Between the two side walls of a conveyor table, 362 mm apart inside, run three of these. Each ties the walls together, which have a 6.6 mm hole on its axis for an M6 screw from outside. Two of them also carry roller tracks. The tracks sit on blocks that an operator slides along to any place between the walls and clamps with a knob; the tracks' floors are 16 mm above the axis. With a stack being gripped, the load is about 100 N at mid-span. The sliding surface must stay smooth and free of rust for years without oil, which would mark the paper. 300 a year.

The blocks need a round, smooth, bare surface, because coating would wear off under the clamp screws. Bright stainless bar comes that way, so I saw it and leave the outside alone.

Diameter 12 is settled by bending. With 100 N in the middle, and the ends taken as free, the stress is 9050 / 170 = 53 MPa and the sag about 0.5 mm. It also leaves 3 mm of wall round an M6 thread, and 10 mm of height for the block under the track.

The length is exactly the 362 mm between the walls. Each end is tapped 15 deep, so a screw from outside pulls the wall against the sawn face, and the rod sets the walls' distance. The one that carries no track is the same piece.

The model, in CadQuery:

```python
"""Cross rod."""

import cadquery as cq

PITCH = {3: 0.5, 4: 0.7, 5: 0.8, 6: 1.0, 8: 1.25, 10: 1.5, 16: 2.0, 25: 1.5}  # M25 is the fine thread of glands
TAP_DRILL = {3: 2.5, 4: 3.3, 5: 4.2, 6: 5.0, 8: 6.8, 16: 14.0, 25: 23.5}
POINT = 0.3  # height of a drill's point, times its diameter
RAIL_W = 40
FRAME_HALF = 225
FRAME_INNER = FRAME_HALF - RAIL_W
LEG_T = 4
INNER_HALF = FRAME_INNER - LEG_T
ROD_D = 12


def end_hole(d, depth, half=INNER_HALF):
    """The blind tapped hole in the +Y end."""
    drill = TAP_DRILL[d]
    drilled = depth + 1.6 * PITCH[d]  # depth of the drill's full diameter
    return (
        cq.Workplane("XY", origin=(0, half, 0))
        .polyline(
            [
                (0, 0),
                (d / 2, 0),
                (d / 2, -depth),
                (drill / 2, -depth),
                (drill / 2, -drilled),
                (0, -drilled - POINT * drill),
            ]
        )
        .close()
        .revolve(360, (0, 0, 0), (0, 1, 0))
    )


hole = end_hole(6, 15)
rod = (
    cq.Workplane("XZ")
    .circle(ROD_D / 2)
    .extrude(INNER_HALF, both=True)
    .cut(hole)
    .cut(hole.mirror("XZ"))
)

result = rod
```
